The crosshead joins the piston rod of an air gripper to two toggle links; 600 a year are needed, running greased. Taking the end of the 8 mm rod as height 0, the rod has an M5 thread 12 mm deep behind a 5.5 mm pilot bore 2.5 mm deep; two 4 mm pins, 11.8 mm long, sit 7 mm up and 3.62 mm either side of the axis, each carrying a link 5.85 mm thick with eyes of 3.2 mm outer radius and a 4 mm waist, which swings from level to 71° below it and pushes inward with up to 1,590 N. It slides 13.4 mm in a 17.97 mm guide crossed by a 12.2 mm window, where rockers beside the links leave it 16 mm of width, narrowing to 12 mm at height 0, and a cover limits it to 11.9 mm in height; the piston pulls with up to 353 N, and a screwdriver from behind must be able to lever it up or down.

Guide, pilot and thread share one axis, so this is a turned part with a fork milled into it. I use 42CrMo4, hardened and then ground, because it slides and carries loaded pins.

The round is 17.92 mm, for 0.05 mm of play, and 11.5 mm high. Below it, a 5.47 mm pilot centres the rod and an M5 stud pulls it up. The piston's pull adds 353 / 11.3 = 31 MPa to the tightening stress in the 3.8 mm relief behind the thread.

The links run in a 6 mm fork. Between them a tapered spine, 7 mm wide at the foot and 4.4 mm at the top, joins the cheeks and clears the hanging links by about 0.3 mm. The pins press into 3.985 mm holes.

Flats 12 mm apart let the pins' ends lie flush within the window. The flats stop short of top and bottom, and those ledges take the screwdriver. The sides are cut to 15 mm and the lower corners bevelled, for the rockers.

The part in OpenSCAD (millimetres):

```openscad
// Crosshead.

$fn = 96;

LEAD = 0.3;  // lead-in of holes and pins
PIVOT_SPAN = 54.5;
PIVOT_Z = 23.5;
PIVOT_X = PIVOT_SPAN / 2;
LEAN = 11.5;  // the jaws' swing, from parallel until their upper ends are innermost
LEVER = 30.5;  // pivot to jaw pin
JAW_PIN_X = PIVOT_X - LEVER * sin(LEAN);
JAW_PIN_Z = PIVOT_Z + LEVER * cos(LEAN);
PIN_TIGHT = 3.985;
FORK_W = 6;
TOGGLE_W = 12;  // across a rocker, and across the crosshead's flats; the pins' ends lie within it
LINK_L = 11.5;
ROCKER_X = 12.75;
ARM = 6.5;
OVER_CENTRE = 0.25;

function slope(x, z) = atan2(z, x);

// The slope of a rocker's arm whose link reaches the pin at x, z on its clockwise side.
function arm_angle(x, z) =
    let (span = norm([x - ROCKER_X, z - ROCKER_Z]))
    slope(x - ROCKER_X, z - ROCKER_Z)
        + acos((pow(ARM, 2) + pow(span, 2) - pow(LINK_L, 2)) / (2 * ARM * span));

ROCKER_Z = PIVOT_Z + LEVER - sqrt(pow(ARM + LINK_L, 2) - pow(PIVOT_X - ROCKER_X, 2));
ROCKER_ANGLE = arm_angle(JAW_PIN_X, JAW_PIN_Z);
TAIL_X = ROCKER_X + ARM * cos(ROCKER_ANGLE + 180);
LOWER_ANGLE = asin(OVER_CENTRE / LINK_L);
KNEE_X = TAIL_X - LINK_L * cos(LOWER_ANGLE);
GUIDE_D = 18;
STUD_D = 5;
RELIEF_D = 3.8;
RELIEF_W = 1.5;
STUD_LEAD = 0.6;
PILOT_D = 5.5;
PILOT_PLAY = 0.03;
PILOT_LEAD = 0.2;
HEAD_D = GUIDE_D - 0.08;
HEAD_PIN_Z = 7;
HEAD_H = 11.5;
HEAD_PILOT_L = 2;
HEAD_STUD_L = 10.5;
BAND_H = 6;  // flats round the pins' ends; their ledges take the screwdriver
SPINE_TOP = 4.4;  // the spine joins the fork's cheeks, between the lower links
SPINE_FOOT = 7;
SPINE_H = 3.5;
HEAD_W = 15;  // its sides and lower corners are cut back for the rockers
HEAD_CORNER = 2;

r = HEAD_D / 2;
pilot = (PILOT_D - PILOT_PLAY) / 2;
flat = TOGGLE_W / 2;
side = HEAD_W / 2;
neck = -HEAD_PILOT_L - RELIEF_W;
eps = 0.01;

module turned() {
    rotate_extrude()
        polygon([
            [0, HEAD_H], [r - LEAD, HEAD_H], [r, HEAD_H - LEAD], [r, LEAD], [r - LEAD, 0],
            [pilot, 0], [pilot, PILOT_LEAD - HEAD_PILOT_L], [pilot - PILOT_LEAD, -HEAD_PILOT_L],
            [RELIEF_D / 2, -HEAD_PILOT_L], [RELIEF_D / 2, neck], [STUD_D / 2, neck],
            [STUD_D / 2, STUD_LEAD - HEAD_STUD_L], [STUD_D / 2 - STUD_LEAD, -HEAD_STUD_L],
            [0, -HEAD_STUD_L]
        ]);
}

// An XZ profile and its mirror image, extruded along y
module both_sides(width) {
    rotate([90, 0, 0])
        linear_extrude(height = width, center = true) {
            children();
            mirror([1, 0]) children();
        }
}

// Through hole along z, with a lead-in at both ends
module pin_hole(length) {
    cylinder(d = PIN_TIGHT, h = length + 2 * eps, center = true);
    for (end = [0, 1])
        mirror([0, 0, end])
            translate([0, 0, length / 2 - LEAD])
                cylinder(r1 = PIN_TIGHT / 2, r2 = PIN_TIGHT / 2 + LEAD + eps, h = LEAD + eps);
}

difference() {
    turned();

    // Flats for the pins, and the sides that clear the rockers
    for (back = [0, 1])
        mirror([0, back, 0])
            translate([-r, flat, HEAD_PIN_Z - BAND_H / 2])
                cube([HEAD_D, r, BAND_H]);
    both_sides(2 * HEAD_D)
        polygon([
            [side - HEAD_CORNER - eps, -eps], [HEAD_D, -eps], [HEAD_D, HEAD_H + eps],
            [side, HEAD_H + eps], [side, HEAD_CORNER]
        ]);

    // Fork round the spine, and pin holes
    both_sides(FORK_W)
        polygon([
            [0, SPINE_H], [SPINE_TOP / 2, SPINE_H], [SPINE_FOOT / 2, 0], [SPINE_FOOT / 2, -eps],
            [HEAD_D, -eps], [HEAD_D, HEAD_H + eps], [0, HEAD_H + eps]
        ]);
    for (x = [-KNEE_X, KNEE_X])
        translate([x, 0, HEAD_PIN_Z])
            rotate([90, 0, 0])
                pin_hole(TOGGLE_W);
}
```
